A torch lifter weighing about 10 kg hangs on this upright plate of a cutting table's moving head; heights run from the plate's lower edge, widths from its middle. Behind it are two guide blocks at ±60 mm, 185 mm up, each with four M5 threads 6 mm deep on 36 x 32 mm, and the edge of a 12 mm deck centred 369 mm up with four M6 threads 54 mm apart; in front, the lifter takes M6 screws at ±68 mm, 50 and 290 mm up, a switch and its lead pass through 42 mm to one side at 238 and 345 mm, and a junction box needs four M3 on 70 x 46 mm centred 512 mm up and 30 mm to the other side. Covers 200 mm apart take M5 screws 40 and 540 mm up, a floor takes three M5 below, 70 mm apart, a lead clip sits on top at 580 mm, its M5 screw 16 mm from the middle on the junction box's side, and a crash puts 150 N on the torch 118 mm below the plate; 120 a year.

The plate must be stiff below the guide blocks, where the torch pushes, yet light because it travels with the head. In 15 mm 6061 it measures 200 x 580 mm and weighs 4.7 kg; the same plate in steel would weigh nearly 14 kg.

The crash load acts 303 mm below the blocks: 150 x 303 = 45 N·m. On a section of 200 x 15 mm, or 7,500 mm³, that is 6 MPa.

Screws into the blocks and the deck go in from the front, with heads sunk 8 mm, so that the lifter can lie flat over the blocks' screws. The remaining 7 mm grip suits 12 mm long M5 screws in the blocks' shallow threads.

Fifteen millimetres also gives room for M5 threads in all four edges, for covers, floor and clip. Two 16 mm openings let the switch and its lead through.

The blank is laser-cut and drilled on a mill; a jig guides the edge holes. It is painted.

The part in CadQuery (millimetres):

```python
"""Back plate. y runs up from its lower edge, z toward the torch."""

import cadquery as cq


def row(count, pitch):
    return [(k - (count - 1) / 2) * pitch for k in range(count)]


PITCH = {3: 0.5, 4: 0.7, 5: 0.8, 6: 1, 8: 1.25, 10: 1.5, 20: 2.5}  # ISO 261
CLEAR = {3: 3.4, 4: 4.5, 5: 5.5, 6: 6.6, 10: 11}  # ISO 273, medium
SINK = {3: 6.5, 5: 10, 6: 11}  # counterbores for ISO 4762
PLATE = 12
BLOCK_H = 30
BLOCK_HOLES = [(x, y) for x in row(2, 36) for y in row(2, 32)]
BEAM = 180
BEAM_Z = 945
BEAM_TOP = BEAM_Z + BEAM
PAD_T = 8
FACE_RAIL_Z = 985
HEAD_W = 200
HEAD_FOOT = 800
DECK_Z = BEAM_TOP + PAD_T + BLOCK_H
BACK_T = 15
BACK_TOP = 1380
CROSS_BLOCKS, BLOCK_GRIP, DECK_SCREWS = row(2, 120), 7, row(4, 54)
WALL_SCREWS_Z = (840, 1340)
BOARD_HOLES = [(x, y) for x in row(2, 70) for y in row(2, 46)]
HEAD_BOARD = (-30, 1312)
SPATTER_SCREWS = row(3, 70)
LEAD_CLIP_HOLE = 16
BEARING_BLOCK_Z = 1050
BASE_SCREWS = [(x, z) for x in row(2, 136) for z in (850, 1090)]
BUMPER_H = 10
KEEPER_T = 4
TOP_SWITCH, TOP_LEAD_Z, TOP_SWITCH_CLEAR = (42, BEARING_BLOCK_Z - BUMPER_H - KEEPER_T / 2), 1145, 16  # the switch faces a 4 mm plate on the lifter's slide when the slide is at its top


def blind_taps(body, plane, origin, points, d, deep):
    """Tapped holes, drilled three pitches deeper."""
    return (
        body.copyWorkplane(cq.Workplane(plane, origin=origin))
        .pushPoints(points)
        .cboreHole(round(d - PITCH[d], 1), d, deep, depth=deep + 3 * PITCH[d])
    )


back = (
    cq.Workplane("XY")
    .box(HEAD_W, BACK_TOP - HEAD_FOOT, BACK_T, centered=(True, False, False))
    .edges("|Z")
    .fillet(3)
)

back = (
    back.copyWorkplane(cq.Workplane("XY", origin=(0, 0, BACK_T)))
    .pushPoints([(at + x, FACE_RAIL_Z - HEAD_FOOT + y) for at in CROSS_BLOCKS for x, y in BLOCK_HOLES])
    .cboreHole(CLEAR[5], SINK[5], BACK_T - BLOCK_GRIP)
    .pushPoints([(x, DECK_Z + PLATE / 2 - HEAD_FOOT) for x in DECK_SCREWS])
    .cboreHole(CLEAR[6], SINK[6], BACK_T - BLOCK_GRIP)
    .pushPoints([(x, z - HEAD_FOOT) for x, z in BASE_SCREWS])
    .hole(6)
    .pushPoints([(HEAD_BOARD[0] + x, HEAD_BOARD[1] - HEAD_FOOT + y) for x, y in BOARD_HOLES])
    .hole(3)
    .pushPoints([(TOP_SWITCH[0], z - HEAD_FOOT) for z in (TOP_SWITCH[1], TOP_LEAD_Z)])
    .hole(TOP_SWITCH_CLEAR)
)

wall_ys = [z - HEAD_FOOT for z in WALL_SCREWS_Z]
back = blind_taps(back, "YZ", (HEAD_W / 2, 0, BACK_T / 2), [(y, 0) for y in wall_ys], 5, 11)
back = blind_taps(back, "ZY", (-HEAD_W / 2, 0, BACK_T / 2), [(0, y) for y in wall_ys], 5, 11)
back = blind_taps(back, "XZ", (0, 0, BACK_T / 2), [(x, 0) for x in SPATTER_SCREWS], 5, 11)
back = blind_taps(back, "ZX", (-LEAD_CLIP_HOLE, BACK_TOP - HEAD_FOOT, BACK_T / 2), [(0, 0)], 5, 11)

result = back
```
